This part shuts and meters the flow in a motor-driven valve for acids, bases and ultrapure water. Heights are from the 6.4 mm flow bore's axis, valve shut. The body has a conical seat, 10° a side, 11.9 mm across at 6 and ending at -7, then a 9/16-16 Acme thread from 7.5 to 24.5. Above it a 14.6 mm bore runs to a stop ring at 37.8, with a 12.9 mm hole. Packing for a 12.7 mm shank seals at 40 to 44; its nut ends at 50. A coupling with an 11 mm square hole, 17.5 mm long, sits at 54 and brings 1.8 N m; its set screw's 3.5 mm point is at 59. Five turns must open the bore; after 5.4 the top must meet a steel face at 80.7. Allow 2.5 mm for seat wear. No metal or rubber may touch the fluid. 2,000 a year.

Plug, screw and drive shaft are one piece of PFA, which the fluids do not attack. It is turned from rod, so no parting line crosses the plug or the sealing shank; the square is then milled.

The plug tapers from 11.9 to 8.2 mm. Five turns lift it 5 x 1.59 = 7.9 mm, which leaves its tip 0.2 mm above the bore. Tip, thread and collar each have 2.5 mm free below them, so the plug can follow a worn seat.

The 14.3 mm collar cannot pass the stop ring, so the stem cannot screw out. The top ends at 72.1 and meets the steel face 0.7 mm before the collar reaches that ring.

The shank stays round up to 54, so the square never enters the nut, even on a worn seat. The square is 10.95 mm across, with flats 6.4 mm wide. They bear 1,800 / (4 x 17.5 x 3.2² / 3) ≈ 7.5 MPa, against a cold yield near 14. A shallow 3.6 mm hole in one flat takes the point of the coupling's set screw.

CAD program (OpenSCAD, mm):

```openscad
// Stem.

$fn = 96;

STEM_SQUARE = 11;
SQUARE_PLAY = 0.05;
HEX_AF = 25.4;
PANEL_Z = 15.9;
STEM_D = 12.7;
STEM_FLAT = (STEM_SQUARE - SQUARE_PLAY) / 2;
ACME_D = 14.3;  // 9/16-16 Acme
STEM_PITCH = 25.4 / 16;
STEM_ROOT = 12.4;
STOP_TURNS = 5.4;
PLUG_D = 11.9;
PLUG_TIP = -4.5;
PLUG_TOP = 6;
PLUG_ANGLE = 10;
FOLLOW = 2.5;  // room under tip, thread and collar for the plug to follow a seat that gives, creeps or wears
THREAD_FROM = 10;  // Acme thread on the stem
THREAD_TO = 23.8;
NUT_TOP = 24.5;  // upper end of the thread in the body
COLLAR_Z = NUT_TOP + FOLLOW;
COLLAR_TOP = 28.5;
STEM_SHOULDER = 54;
PLATE_T = 5;
POST_L = 48.1;
BLOCK_T = 11.4;
COUPLING_T = 10;
DOG_D = 3.5;
DOG_DEPTH = 1.5;
DISC_Z = 0.3;
AXIS_Z = HEX_AF / 2;
PLATE_Z = AXIS_Z + PANEL_Z;
POST_Z = PLATE_Z + PLATE_T;
CASE_Z = POST_Z + POST_L + BLOCK_T;
STEM_TOP = CASE_Z + DISC_Z - AXIS_Z - STOP_TURNS * STEM_PITCH;  // meets the steel face after STOP_TURNS

eps = 0.01;

function slope(length, angle) = length * tan(angle);

function plug_radius(z) = PLUG_D / 2 - slope(PLUG_TOP - z, PLUG_ANGLE);

// A round piece from its half section, given as [radius, place along the axis].
module turned(points) {
    rotate_extrude() polygon(points);
}

// A hole down from z = 0 that ends as a drill leaves it.
module hole(d, depth) {
    tip = slope(d / 2, 31);
    turned([[0, eps], [d / 2, eps], [d / 2, -depth], [0, -depth - tip]]);
}

// What is milled off a shaft to leave the drive square.
module flats(side, low, high) {
    translate([0, 0, low])
        linear_extrude(high - low)
            difference() {
                circle(side);
                square(side - SQUARE_PLAY, center = true);
            }
}

module stem() {
    top = STEM_TOP;
    r = STEM_D / 2;
    crest = ACME_D / 2;
    difference() {
        turned([
            [0, PLUG_TIP], [plug_radius(PLUG_TIP), PLUG_TIP],
            [PLUG_D / 2, PLUG_TOP], [PLUG_D / 2, THREAD_FROM - 0.5],
            [crest, THREAD_FROM + 1], [crest, THREAD_TO],
            [STEM_ROOT / 2, THREAD_TO], [STEM_ROOT / 2, COLLAR_Z],
            [crest, COLLAR_Z], [crest, COLLAR_TOP],
            [r, COLLAR_TOP], [r, top - 1], [r - 1, top], [0, top]
        ]);
        flats(STEM_SQUARE, STEM_SHOULDER, top + eps);
        translate([STEM_FLAT, 0, STEM_SHOULDER + COUPLING_T / 2])
            rotate([90, 0, 90])
                hole(DOG_D + 0.1, DOG_DEPTH);
    }
}

stem();
```
